An adjusting screw presses on a coil spring that balances a hinged vehicle chassis. This part goes between them and spreads the screw's push over the end coil.

Requirements, with heights from the spring's upper end:

- Spring: 24 mm outside, 2.2 mm wire, closed ends, axis upright.
- Screw: M8 with a plain end, coming down on the same axis. Its tip can be set about 1 mm above the spring's end.
- A fixed strap lies 8 mm above the spring's end.
- The spring stands in a pocket 28 mm wide at this height. The pocket tilts by 3° with the chassis.
- Force: 46 N as set, 80 N at the end of travel.
- Neither spring nor screw may slip off sideways, and the screw must turn without winding up the spring.
- Indoors, dusty, sometimes damp.
- Quantity: 100,000 a year.

This is a round button that holds the spring from inside and the screw from above. The spring's bore is 24 − 2 × 2.2 = 19.6 mm. An 18.4 mm spigot, 5 mm long, enters it with 0.6 mm of clearance all round and has a chamfer to find the coil.

The flange is 23 mm across, so it bears on most of the wire's width but stays inside the pocket. It is 4 mm thick and leaves 4 mm below the strap.

An 8.4 mm recess, 3 mm deep, catches the tip of the M8 screw. Its floor lies 1 mm above the spring's end. The screw turns there on a small flat while the spring stands still.

At 80 N stress hardly matters. All the steps are round and shallow, so the part is headed from C10C wire without cutting. It is then tumbled and zinc-plated against damp.

CAD program (build123d, mm):

```python
"""Spring seat."""

from build123d import *

def outline(*corners):
    """A face through corners (x, y) or (x, y, radius)."""
    face = Face(Wire.make_polygon([corner[:2] for corner in corners]))
    for corner in corners:
        if len(corner) > 2 and corner[2]:
            face = face.fillet_2d(corner[2], [face.vertices().sort_by_distance((*corner[:2], 0))[0]])
    return face


def turned(*profile):
    """A solid of revolution about z through (r, z) or (r, z, radius)."""
    return Solid.revolve(Plane.XZ.location * outline(*profile), 360, Axis.Z)


def spring_seat_profile():
    return [(0, -5), (8.4, -5), (9.2, -4), (9.2, 0), (11.5, 0), (11.5, 4), (4.2, 4), (4.2, 1), (0, 1)]


with BuildPart() as button:
    add(turned(*spring_seat_profile()))

result = button.part
```
